Two M8 bolts of class 12.9 clamp a 3.6 mm leaf spring to a steel core in a vibrating leg, and this piece takes their threads on the leaf's far side. The joint is 65 mm wide and 20 mm high; from its lower left corner the bolts stand at 15.5 and 49.5 mm across and 10 mm up, and their tips reach 12 mm past the leaf. Each is tightened to 35 N·m, the leg swings about 130 times a second with up to 816 N across it, and the leaf must be gripped evenly right to the joint's upper edge, where it starts to bend; the need is 1,200 a year.

One bar with both threads replaces two loose nuts and spreads their grip over the whole joint. It is 65 × 20 mm, the joint's own outline, so the leaf is held up to the line where it begins to flex.

At 35 N·m each bolt pulls 35 / (0.2 × 0.008 m) = 22 kN. The bar is 10 mm thick, which gives 1.25 diameters of thread and stiffness between the bolts. The bolt tips then stand out about 2 mm, so every turn of thread is used.

In mild steel the thread would strip at about the load that breaks a class 12.9 bolt. In 42CrMo4 the bolt goes first. The outline is laser cut with 2 mm corners, and the holes are drilled and tapped M8.

CAD program (FreeCAD, mm):

```python
"""Threaded retainer. The origin is the middle of the lower edge, 32.5 mm to the right of the joint's lower left corner."""

import FreeCAD as App
import Part
from FreeCAD import Vector

LEG_W = 65
LEG_CORNER = 2
LAP, BOLT_SPAN = 20, 34
NUT_BAR_T = 10
BOLT_XS = (-BOLT_SPAN / 2, BOLT_SPAN / 2)
length = LAP
thickness = NUT_BAR_T
rows = (LAP / 2,)
hole = 8

plate = Part.makeBox(LEG_W, length, thickness, Vector(-LEG_W / 2, 0, 0))
corners = [e for e in plate.Edges if e.BoundBox.ZLength > thickness / 2]
plate = plate.makeFillet(LEG_CORNER, corners)

holes = [
    Part.makeCylinder(hole / 2, thickness + 2, Vector(x, y, -1))
    for x in BOLT_XS
    for y in rows
]
plate = plate.cut(holes)

result = plate
Part.show(result)
```
